A battery drawer weighing 10 kg slides into a robot from the rear, over a flat steel floor. Design the piece that steers it sideways, one on each side; the same piece must serve both.

The drawer is 191 wide and 240 long, and its lower outside corners have a radius of 3. Home position: its front end at y 48, its rear at y 288. The floor ends at y 290. The guiding face stands 0.4 off the drawer's side. The bay's wall is 8.5 from the drawer's side.

The person pushing it in can't see the sides and may start a few millimetres off centre. Dry, indoor, a few battery changes a year. 800 pieces a year.

A flat bar lying on the floor is enough, laser-cut from 5 mm S235 and welded down. The thickness comes from the drawer's corner: its side is straight only above 3 mm, so a 5 mm bar meets 2 mm of flat side, where a 3 mm one would meet only the curve and let the drawer climb.

It is 7 mm wide, which leaves about 1 mm to the wall. It is therefore welded at its two ends only: a 3 mm bead has no room on the wall's side, and along the guiding face it would foul the drawer's corner, which leaves room for about 2 mm. At 228 mm long it runs beside nearly the whole drawer and keeps it square, while ending 14 mm short of the floor's edge.

Over the last 20 mm the guiding face falls back by 4 mm. Two such ends make a funnel 8 mm wider than the track, which catches a drawer that starts off centre. The outline is flat and has no top or bottom, so turning it over gives the other side. The edges are tumbled, as the drawer rubs along them.

CAD program (CadQuery, mm):

```python
"""Drawer guide. x = 0 is the guiding face, and x runs toward the wall; y = 0 is the drawer's front end, at y 48 in the brief; z = 0 is the floor."""

import cadquery as cq

GUIDE_L, GUIDE_W, GUIDE_T, GUIDE_LEAD = 228, 7, 5, (4, 20)

guide = (
    cq.Workplane("XY")
    .polyline([(0, 0), (GUIDE_W, 0), (GUIDE_W, GUIDE_L), (GUIDE_LEAD[0], GUIDE_L), (0, GUIDE_L - GUIDE_LEAD[1])])
    .close()
    .extrude(GUIDE_T)
)

result = guide
```
